A vacuum lifter uses a closed square steel tube as its tank, and this part connects a hose to it. It sits in a 16 mm hole through the tube's flat, 4 mm thick wall and must stay airtight for good at up to -86 kPa; the finished tank is hot-dip galvanised. The hose is wire-reinforced polyurethane, 16 mm inside and 19 mm outside, held by a worm-drive clamp 9 mm wide. The valve further along has a 9 mm bore, and this part must not be the narrower of the two. The shop needs 200 a year.

The joint must be airtight and survive a zinc bath, so I weld the part to the tank and turn it from S235, which welds to the tube without trouble.

- A 15.8 mm spigot centres it in the 16 mm hole and ends flush with the inside of the 4 mm wall.
- A collar, 22 mm across and 10 mm long, covers the hole by 3 mm all round. That gives the fillet weld a land and keeps it away from the hose.
- The hose seat is 17 mm, so the 16 mm hose is stretched by 1 mm. The tip tapers to 15 mm over 3 mm to start it.
- Three grooves, 2 mm wide and 0.5 mm deep, give the clamped hose edges to grip. They still leave 2 mm of wall.
- The 12 mm bore has 1.8 times the area of the valve's 9 mm.

The hose end is turned, grooved and drilled on the bar; the spigot follows in a collet.

The model, in CadQuery:

```python
"""Hose nipple."""

import cadquery as cq

WALL = 4
NIPPLE_LENGTH = 40
NIPPLE_D = 17
NIPPLE_BORE = 12
NIPPLE_COLLAR_D = 22
NIPPLE_COLLAR = 10
NIPPLE_SPIGOT_D = 15.8
BARBS = (20, 26, 32)
BARB_GROOVE = 2
BARB_DEPTH = 0.5


def nipple_outline():
    """From the tip to the spigot: a lead-in, the hose's seat and the collar that is welded."""
    r = NIPPLE_D / 2
    return [(r - 1, NIPPLE_LENGTH), (r, NIPPLE_LENGTH - 3), (r, NIPPLE_COLLAR), (NIPPLE_COLLAR_D / 2, NIPPLE_COLLAR), (NIPPLE_COLLAR_D / 2, 0), (NIPPLE_SPIGOT_D / 2, 0),
            (NIPPLE_SPIGOT_D / 2, 0.5 - WALL), (NIPPLE_SPIGOT_D / 2 - 0.5, -WALL)]


nipple = (
    cq.Workplane("XZ")
    .polyline([(NIPPLE_BORE / 2, NIPPLE_LENGTH), *nipple_outline(), (NIPPLE_BORE / 2, -WALL)])
    .close()
    .revolve(360, (0, 0, 0), (0, 1, 0))
)
grooves = (
    cq.Workplane("XZ")
    .pushPoints([(NIPPLE_D / 2 - BARB_DEPTH, z) for z in BARBS])
    .rect(2 * BARB_DEPTH, BARB_GROOVE, centered=False)
    .revolve(360, (0, 0, 0), (0, 1, 0))
)

result = nipple.cut(grooves)
```
